An upright hollow post on a ship's launching cradle is open at its top and needs closing, so that spray, rope ends and rubbish stay out. The post is a 100 × 150 mm rectangular steel tube with 8 mm walls, so its opening is 84 × 134 mm with inside corners of 4 mm radius. It ends 840 mm above the deck. Nothing may stand above that level, because slings are dragged across it. Someone will step on it now and then, so allow 1.5 kN in the middle. The post has its own 10 mm hole halfway up one wall, which vents it but drains only the upper half. Four are needed a year.

A lid laid on top would stand above the post and catch slings, so this one drops inside and finishes level with the rim. It is a plain rectangle of 83.75 × 133.75 mm, which leaves about 0.12 mm a side. That is close enough to weld round, but the lid drops in as cut only if the tube is true to size. Rolled tube may be 1 mm narrow and 0.5 mm over in each wall, which makes the opening 2 mm tighter. So measure each post's opening first, cut the lid 0.25 mm smaller than that each way, and grind off any seam bead inside the mouth. The 6 mm corner radius clears the tube's 4 mm inside corners without grinding, but rolled tube with 8 mm walls often has corners of 8 mm radius or more, on which the lid would jam. So measure the corners too, and give the lid's corners at least the same radius. Nothing inside the post holds the lid up, so a magnet keeps it level while it is tacked. The weld bead stands above the rim and must be ground flush for the slings. Even 1 mm of weld depth left along the 425 mm edge carries the 1.5 kN at under 4 MPa.

Thickness follows from the boot. Taking only a strip 84 mm wide across the short span, 1,500 N × 84 / 4 = 31.5 Nm. On 6 mm plate that is about 63 MPa, far below the 355 MPa yield of S355.

The same steel as the post welds without trouble and takes the same paint. Laser cutting gives the finished outline in one step, and four a year would never repay a pressed cap.

CAD program (CadQuery, mm):

```python
"""End post cap."""

import cadquery as cq

CUT_PLAY = 0.25
POST_LID = (105, 6)
CHORD = (100, 150, 8)

length = CHORD[0] - 2 * CHORD[2] - CUT_PLAY
width = CHORD[1] - 2 * CHORD[2] - CUT_PLAY
t = POST_LID[1]
radius = 6

result = (
    cq.Workplane("XY")
    .rect(length, width)
    .extrude(t)
    .edges("|Z")
    .fillet(radius)
)
```
